One pin joins three things at each side of a warehouse robot: the main frame, a wheel arm that rocks 2 degrees each way, and a lift shaft that swings through 51 degrees. All bores are 20 mm. Measured outward from the frame wall's inner face, the frame's sleeve runs from 0 to 78, the arm's PTFE-lined bushes from 78.5 to 125.5, and the shaft's bush from 0.5 to 22 on the inner side. The arm presses with up to 4 kN at 102, and the shaft with up to 4 kN. The sleeve has an M6 thread at 40 for a set screw. The pin goes in from outside through a 30 mm wide opening, must keep the arm from sliding off, and must come out again for service. Dry indoor use, no greasing; 600 a year.

Lined bushes want a hard, smooth shaft, so this is 16MnCr5, turned, case-hardened and ground to 19.96 mm for 0.04 of running clearance.

The shank is 152 mm long, so it passes right through the inner bush. The arm's load acts 24 mm outside the sleeve: 96 N m on 780 mm³ gives about 123 MPa, which the core carries easily.

A head 27 mm in diameter and 3 thick keeps the arm on, with 0.5 mm of end play on each side, and still passes the 30 mm opening. A groove 17 mm in diameter and 6.5 wide, 86 mm from the head, takes the set screw. It lies inside the sleeve, away from the highest bending, and any burr the screw raises stays below the running surface, so it cannot jam the pin.

The head itself can't be gripped to pull the pin out: it is smaller than the 30 mm bush flange behind it, and has only 1.5 mm of room on each side in the opening. Its face therefore has a central M6 thread, 12 mm deep and masked during case-hardening, for a pulling screw. The drilled hole ends more than 30 mm outside the sleeve's mouth, where the bending is highest.

A small relief under the head lets the grinding wheel run out, and a 1 mm chamfer leads the tip through the bushes.

CAD program (CadQuery, mm):

```python
"""Hinge pin. Its head keeps the wheel arm on, its tip carries the lift shaft, and the sleeve's set screw stands in its groove. A screw in the head's thread pulls it out. z = 0 is the head's underside, 126 outside the frame wall's inner face; +z points outward."""

import cadquery as cq

WALL_X = 150
WALL_T = 8
WALL_OUT = WALL_X + WALL_T
HINGE_TUBE_L = 44
HINGE_SCREW_X = 190
HINGE_GROOVE = (17, 6.5)
ARM_X = 246
ARM_T = 12
ARM_MID = ARM_X + ARM_T / 2
PIN_D, RUN, PLAY, LEAD = 20, 0.04, 0.5, 0.5  # running clearance off the shaft, end play on each side, lead-in chamfer
BUSH_WALL = 1.5
PIVOT_L = 34
RELIEF = (1.1, 0.3)  # width and depth of the run-out at a ground shoulder
PIN_HEAD = (27, 3)
PULL_THREAD = (6, 1, 12)  # diameter, pitch and depth; for a pulling screw, masked during case-hardening
ROD_SEAT = 22
STUB_END = ARM_MID - HINGE_TUBE_L / 2 - BUSH_WALL - PLAY
HINGE_PIN_X = 2 * ARM_MID - STUB_END
HINGE_PIN_L = HINGE_PIN_X - WALL_OUT + PIVOT_L


def turned(points):
    """A solid of revolution about z from (diameter, z) points."""
    return (
        cq.Workplane("XZ")
        .polyline([(d / 2, z) for d, z in points])
        .close()
        .revolve(360, (0, 0, 0), (0, 1, 0))
    )


PIVOT_GROOVES = [(PIN_D - 2 * RELIEF[1], -RELIEF[0], RELIEF[0])]  # root diameter, lower flank, width
HINGE_PIN_PROFILE = [
    (0, -HINGE_PIN_L),
    (PIN_D - RUN - 2, -HINGE_PIN_L),
    (PIN_D - RUN, 1 - HINGE_PIN_L),
    (PIN_D - RUN, 0),
    (PIN_HEAD[0], 0),
    (PIN_HEAD[0], PIN_HEAD[1] - LEAD),
    (PIN_HEAD[0] - 2 * LEAD, PIN_HEAD[1]),
    (0, PIN_HEAD[1]),
]
HINGE_PIN_GROOVES = [(HINGE_GROOVE[0], HINGE_SCREW_X - HINGE_PIN_X - HINGE_GROOVE[1] / 2, HINGE_GROOVE[1]), *PIVOT_GROOVES]


def ring(outer, bore, z0, z1):
    return cq.Workplane("XY", origin=(0, 0, z0)).circle(outer / 2).circle(bore / 2).extrude(z1 - z0)


def tapped(d, pitch, depth):
    """A blind tapped hole down from z = 0, with the tap drill's hole three pitches deeper."""
    core, deep = d - pitch, depth + 3 * pitch
    return turned([(0, 0), (0, -deep - 0.3 * core), (core, -deep), (core, -depth), (d, -depth), (d, 0)])


pin = turned(HINGE_PIN_PROFILE)
for root, z, width in HINGE_PIN_GROOVES:
    pin = pin.cut(ring(ROD_SEAT + 1, root, z, z + width))
pin = pin.cut(tapped(*PULL_THREAD).translate((0, 0, PIN_HEAD[1])))

result = pin
```
